This is the centre of a 56 g quadcopter, and everything else hangs on it. Datum: middle of its underside, x forward, z up, in mm.
- Four booms at 45° to x: 2.5 square aluminium channels, open below, axes at z 2.9, inner ends 12 from the centre. In a level fall each brings 11.3 N upward at radius 65.8.
- Circuit board, 0.8 thick: underside at z 7.1, 1.6 holes at (±12.8, ±5.9). Four foam pads under it, 4 square and pressed to 1.4 thick, stand on the hub over the booms, at radius 16.
- Body shell: 2.8 bosses with 1.1 pilots, faces at z 6.2, at (±7.5, ±20.3). Its walls keep a radius of 44 about (±46.5, ±46.5).
- Battery tray below: ears 1.1 thick, 1.6 holes at (0, ±13.8), 1.4 pins at (3, ±13.8).
- Battery socket, 5.9 x 4.5, at (0, 20.5): flange underside at z 3, pulled down with 10 N.
- Four motor plugs, 3.2 x 1.25 end on, rise at (±7.2, ±15.6).
- The front left and rear right rotors turn clockwise, and their blades have pips underneath. A pip under the hub by each of those two booms matches them.

All screws are 1.4 x 5. We build 100,000 a year.

The booms set the shape. Each brings 11.3 x 44.8 = 506 N mm at the mouth of its seat, so the seats are closed boxes, 9 mm deep and 5 wide, whose walls run on through the middle as a cross. Pockets core out the cross to keep the sections thin.

I mould it in ABS, with a slide for each seat. A press fit that squeezed solid metal would leave the 1.2 mm side walls heavily stressed for good. Only the two ribs at the tips of the channel's legs are 0.1 tight, because the legs spring. The other six have 0.02, and each corner has a round relief against cracks.

A 1 mm plate ties the rest together. Four hollow towers take the shell's screws from below. Two board posts take screws and two end in pins. A 3 mm collar carries the socket's flange, and windows of 4.4 x 2.8 let the plugs through. The upstands have rounded roots.

CAD program (FreeCAD, mm):

```python
"""Hub. The brief's datum, the middle of its underside, lies at z 20.6 here: take 20.6 off every height."""

import math
import FreeCAD as App
import Part
from FreeCAD import Vector

CORNERS = ((1, -1), (1, 1), (-1, 1), (-1, -1))  # front right, front left, rear left, rear right
DRAFT = 1
PRESS = 0.1  # interference across the two ribs at the tips of a boom's legs
SNAP_PLAY = 0.1
LEAD_IN = 0.3
INSIDE_R = 0.5  # inside corners
PITCH = 46.5
ARMS = (-45, 45, 135, -135)
SPINS = (1, -1, 1, -1)  # 1 is anticlockwise, seen from above
PIP = 1.2
PIP_HIGH = 0.25
HUB_PIP_AT = (16.2, 12.9)
BOOM = 2.5
BOOM_ROOT = 12
BOOM_Z = 23.5
SEAT, SEAT_RIB, SEAT_RIB_PITCH = 2.6, 0.4, 1.6
SCREW_LONG = 5
PILOT = 1.1
SCREW_CLEAR = 1.6
WALL = 0.7
DUCT_R = 43.3
RIM_Z = 20.6
HULL_BOSS_X = 7.5
HULL_BOSS_Y = 20.3
HULL_BOSS_Z = 26.8
HUB_WALL, HUB_LONG, HUB_WIDE, HUB_ACROSS, HUB_PLAY = 1, 36, 49, 44.6, 0.25
PLATE_Z = RIM_Z
PLATE_TOP = PLATE_Z + HUB_WALL
HUB_SOCKET, HUB_SOCKET_TO, HUB_SOCKET_TOP, HUB_CROTCH, SEAT_RELIEF_R = 5, 21, 26.3, 1.5, 0.3
HUB_PRESS = 0.02  # interference where a rib meets the boom's solid metal
HUB_VENT, HUB_VENT_X = 5.5, 13.3
LEAD_WINDOW, LEAD_WINDOW_X, LEAD_WINDOW_Y = (4.4, 2.8), 7.2, 15.6  # a motor's plug passes up through it
POST, POST_X, POST_Y, POST_PIN = 3, 12.8, 5.9, 1.4
COLLAR_Y = 20.5
COLLAR_HIGH = 3
COLLAR_PLAY = 0.2
COLLAR_ROOT_R = 0.4
TOWER, SCREW_WELL = 5, 3
BOARD_PAD_FITTED = 1.4
EAR_THICK = 1.1
EAR_Y = 13.8
EAR_PIN_X = 3
BOARD_THICK = 0.8
BOARD_Z = HUB_SOCKET_TOP + BOARD_PAD_FITTED
BOARD_TOP = BOARD_Z + BOARD_THICK
CELL_SOCKET = (5.9, 4.5, 6)

ORIGIN, X_AXIS, Z_AXIS = Vector(0, 0, 0), Vector(1, 0, 0), Vector(0, 0, 1)


def tan(angle):
    return math.tan(math.radians(angle))


def grid(x, y):
    """Four places, one in each quadrant."""
    return [(sx * x, sy * y) for sx, sy in CORNERS]


def box(long, wide, high, x=0, y=0, z=0):
    """A box that stands on z, centred on x and y."""
    return Part.makeBox(long, wide, high, Vector(x - long / 2, y - wide / 2, z))


def outline(long, wide, radius=0, z=0):
    """A rectangle round the z axis, with round corners if it has a radius."""
    x, y = long / 2, wide / 2
    if not radius:
        return Part.makePolygon([Vector(-x, -y, z), Vector(x, -y, z), Vector(x, y, z), Vector(-x, y, z), Vector(-x, -y, z)])
    a, b = x - radius, y - radius
    p, q = a + radius * math.sqrt(0.5), b + radius * math.sqrt(0.5)
    return Part.Wire([
        Part.LineSegment(Vector(-a, -y, z), Vector(a, -y, z)).toShape(),
        Part.Arc(Vector(a, -y, z), Vector(p, -q, z), Vector(x, -b, z)).toShape(),
        Part.LineSegment(Vector(x, -b, z), Vector(x, b, z)).toShape(),
        Part.Arc(Vector(x, b, z), Vector(p, q, z), Vector(a, y, z)).toShape(),
        Part.LineSegment(Vector(a, y, z), Vector(-a, y, z)).toShape(),
        Part.Arc(Vector(-a, y, z), Vector(-p, q, z), Vector(-x, b, z)).toShape(),
        Part.LineSegment(Vector(-x, b, z), Vector(-x, -b, z)).toShape(),
        Part.Arc(Vector(-x, -b, z), Vector(-p, -q, z), Vector(-a, -y, z)).toShape(),
    ])


def drafted(long, wide, high, taper, radius=0):
    """A rectangular block on z 0 that narrows upward by the taper."""
    inset = high * tan(taper)
    top = outline(long - 2 * inset, wide - 2 * inset, radius - inset if radius else 0, high)
    return Part.makeLoft([outline(long, wide, radius), top], True, True)


def studs(radius, top, places):
    """Round drafted upstands on the plate."""
    high = top - PLATE_TOP
    return [Part.makeCone(radius, radius - high * tan(DRAFT), high, Vector(x, y, PLATE_TOP)) for x, y in places]


def boom_seat(deep):
    """A square seat for a boom, from its mouth at z 0 inward, with two ribs on each face and a lead-in"""
    ribs = []
    for angle in (0, 90, 180, 270):
        for y in (-SEAT_RIB_PITCH / 2, SEAT_RIB_PITCH / 2):
            ribs.append(box(SEAT - BOOM + PRESS, SEAT_RIB, deep, SEAT / 2, y).rotated(ORIGIN, Z_AXIS, angle))
    mouth = BOOM - PRESS + 2 * LEAD_IN
    return box(SEAT, SEAT, deep).cut(ribs).fuse(drafted(mouth, mouth, 2 * LEAD_IN, 30)).removeSplitter()


def hub_boom_seat(arm):
    """A boom's seat with a round relief in each corner, so that the press fit starts no crack there.
    Only the two ribs at the tips of the channel's legs, which spring, have the full interference; the other six guide the boom."""
    deep = HUB_SOCKET_TO - BOOM_ROOT
    mouth = App.Placement(Vector(HUB_SOCKET_TO, 0, BOOM_Z),
                          App.Rotation(Vector(0, 1, 0), Vector(0, 0, -1), Vector(-1, 0, 0), "ZXY"))
    core = box(BOOM - HUB_PRESS, BOOM - HUB_PRESS, deep).cut(box(SEAT, SEAT_RIB, deep, 0, SEAT_RIB_PITCH / 2))
    reliefs = [Part.makeCylinder(SEAT_RELIEF_R, deep, Vector(x, y, 0)) for x, y in grid(BOOM / 2, BOOM / 2)]
    seat = boom_seat(deep).multiFuse([core] + reliefs).removeSplitter()
    seat.Placement = App.Placement(ORIGIN, App.Rotation(Z_AXIS, arm)) * mouth
    return seat


def screw_wells():
    """The hollows of the four towers, in which the hull screws' heads lie."""
    deep = HULL_BOSS_Z - HUB_WALL - PLATE_Z
    return [Part.makeCone(SCREW_WELL / 2 + deep * tan(DRAFT), SCREW_WELL / 2, deep, Vector(x, y, PLATE_Z))
            for x, y in grid(HULL_BOSS_X, HULL_BOSS_Y)]


def tray_pilots():
    """The pilot holes of the tray's screws."""
    pilots = []
    for y in (EAR_Y, -EAR_Y):
        at = Vector(0, y, PLATE_Z)
        hole = Part.makeCylinder(PILOT / 2, SCREW_LONG - EAR_THICK, at)
        pilots.append(hole.fuse(Part.makeCone(SCREW_CLEAR / 2, PILOT / 2, LEAD_IN, at)))
    return pilots


def rooted(upstands, radius=INSIDE_R):
    """Drafted upstands with their roots rounded, on a slab as thick as the hub's plate."""
    part = box(2 * HUB_WIDE, 2 * HUB_WIDE, HUB_WALL, z=PLATE_Z).multiFuse(upstands).removeSplitter()
    roots = []
    for edge in part.Edges:
        middle = edge.CenterOfMass
        if abs(middle.z - PLATE_TOP) < 0.01 and max(abs(middle.x), abs(middle.y)) < HUB_WIDE - 0.01:
            roots.append(edge)
    return part.makeFillet(radius, roots)


def hub_pockets():
    """They core out the cross between the booms' seats."""
    long = BOOM_ROOT - HUB_WALL - HUB_SOCKET / 2
    pocket = drafted(long, BOOM, HUB_SOCKET, -DRAFT, 1)
    pocket = pocket.makeFillet(INSIDE_R, [e for e in pocket.Edges if e.CenterOfMass.z < 0.01])
    middle = Part.makeCone(BOOM / 2, BOOM / 2 + HUB_SOCKET * tan(DRAFT), HUB_SOCKET)
    middle = middle.makeFillet(INSIDE_R, [e for e in middle.Edges if e.CenterOfMass.z < 0.01])
    pocket = pocket.translated(Vector(HUB_SOCKET / 2 + long / 2, 0, PLATE_TOP))
    return [pocket.rotated(ORIGIN, Z_AXIS, arm) for arm in ARMS] + [middle.translated(Vector(0, 0, PLATE_TOP))]


def cross_outline(inset, z):
    """The cross of the boom sockets, with round crotches."""
    end, side = HUB_WIDE / 2 - inset, HUB_SOCKET / 2 - inset
    centre = HUB_SOCKET / 2 + HUB_CROTCH
    middle = centre - (centre - side) * math.sqrt(0.5)
    edges = []
    for arm in (45, 135, 225, 315):
        turn = App.Rotation(Z_AXIS, arm)
        a, b, c, d, e, f = [turn.multVec(Vector(x, y, z)) for x, y in (
            (centre, -side), (end, -side), (end, side), (centre, side), (middle, middle), (side, centre))]
        edges += [Part.LineSegment(a, b).toShape(), Part.LineSegment(b, c).toShape(),
                  Part.LineSegment(c, d).toShape(), Part.Arc(d, e, f).toShape()]
    return Part.Wire(edges)


opening = CELL_SOCKET[0] + COLLAR_PLAY, CELL_SOCKET[1] + COLLAR_PLAY
# the walls of the four closed boom sockets run on through the middle as a cross
cross = Part.makeLoft([cross_outline(0, PLATE_TOP),
                       cross_outline((HUB_SOCKET_TOP - PLATE_TOP) * tan(DRAFT), HUB_SOCKET_TOP)], True, True)
# hollow towers on which the hull stands
towers = studs(TOWER / 2, HULL_BOSS_Z, grid(HULL_BOSS_X, HULL_BOSS_Y))
# bosses of the tray's screws
bosses = studs(POST / 2, PLATE_Z - EAR_THICK + SCREW_LONG, [(0, EAR_Y), (0, -EAR_Y)])
# board posts: two take screws, two end in pins
posts = studs(POST / 2 + (BOARD_Z - PLATE_TOP) * tan(DRAFT), BOARD_Z, grid(POST_X, POST_Y))
# collar for the cell socket
collar = drafted(opening[0] + 2 * HUB_WALL, opening[1] + 2 * HUB_WALL, COLLAR_HIGH - HUB_WALL, DRAFT, 0.8)
collar = collar.translated(Vector(0, COLLAR_Y, PLATE_TOP))

# the sockets' mouths
mouth = drafted(HUB_SOCKET_TO, 2 * HUB_SOCKET, 2 * HUB_SOCKET, -DRAFT)
mouth = mouth.translated(Vector(1.5 * HUB_SOCKET_TO, 0, PLATE_TOP))
hub = rooted([cross]).cut([mouth.rotated(ORIGIN, Z_AXIS, arm) for arm in ARMS])
hub = hub.multiFuse([rooted(towers), rooted(bosses), rooted(posts), rooted([collar], COLLAR_ROOT_R)]).removeSplitter()

# the plate's outline pilots the hull
high = BOARD_TOP - PLATE_Z
plate = box(HUB_LONG, HUB_WIDE, high, z=PLATE_Z)
plate = plate.common(box(HUB_ACROSS, HUB_ACROSS, high, z=PLATE_Z).rotated(ORIGIN, Z_AXIS, 45))
openings = [Part.makeCylinder(DUCT_R + WALL + HUB_PLAY, high, Vector(x, y, PLATE_Z)) for x, y in grid(PITCH, PITCH)]
window = Part.Face(outline(*LEAD_WINDOW, 0.8)).extrude(Vector(0, 0, high))
openings += [window.translated(Vector(x, y, PLATE_Z)) for x, y in grid(LEAD_WINDOW_X, LEAD_WINDOW_Y)]
for x in (-HUB_VENT_X, HUB_VENT_X):  # air for the board
    openings.append(Part.makeCylinder(HUB_VENT / 2, high, Vector(x, 0, PLATE_Z)))
for y in (EAR_Y, -EAR_Y):
    openings.append(Part.makeCylinder((POST_PIN + SNAP_PLAY) / 2, high, Vector(EAR_PIN_X, y, PLATE_Z)))
hub = hub.common(plate.cut(openings))

hub = hub.cut([Part.makeCylinder(SCREW_CLEAR / 2, HULL_BOSS_Z - PLATE_TOP, Vector(x, y, PLATE_TOP))
               for x, y in grid(HULL_BOSS_X, HULL_BOSS_Y)])
for hollows in (screw_wells(), hub_pockets(), tray_pilots(), [hub_boom_seat(arm) for arm in ARMS]):
    hub = hub.cut(hollows)

pips = [Part.makeCylinder(PIP / 2, PIP_HIGH, Vector(sx * HUB_PIP_AT[0], sy * HUB_PIP_AT[1], PLATE_Z - PIP_HIGH))
        for (sx, sy), spin in zip(CORNERS, SPINS) if spin < 0]
hub = hub.multiFuse(pips)
for x, y in ((POST_X, POST_Y), (-POST_X, -POST_Y)):
    hub = hub.cut(Part.makeCylinder(PILOT / 2, BOARD_Z - PLATE_TOP, Vector(x, y, PLATE_TOP)))
    hub = hub.cut(Part.makeCone(PILOT / 2, SCREW_CLEAR / 2, LEAD_IN, Vector(x, y, BOARD_Z - LEAD_IN)))
for x, y in ((POST_X, -POST_Y), (-POST_X, POST_Y)):
    pin = Part.makeCylinder(POST_PIN / 2, BOARD_THICK, Vector(x, y, BOARD_Z))
    tip = Part.makeCone(POST_PIN / 2, POST_PIN / 2 - LEAD_IN, 0.5, Vector(x, y, BOARD_TOP))
    hub = hub.fuse(pin.fuse(tip))

hub = hub.cut(box(*opening, COLLAR_HIGH, 0, COLLAR_Y, PLATE_Z))
lead_in = drafted(opening[0] + 2 * LEAD_IN, opening[1] + 2 * LEAD_IN, 2 * LEAD_IN, 30)
lead_in = lead_in.rotated(ORIGIN, X_AXIS, 180).translated(Vector(0, COLLAR_Y, PLATE_Z + COLLAR_HIGH))
hub = hub.cut(lead_in)

result = hub.removeSplitter()
Part.show(result)
```
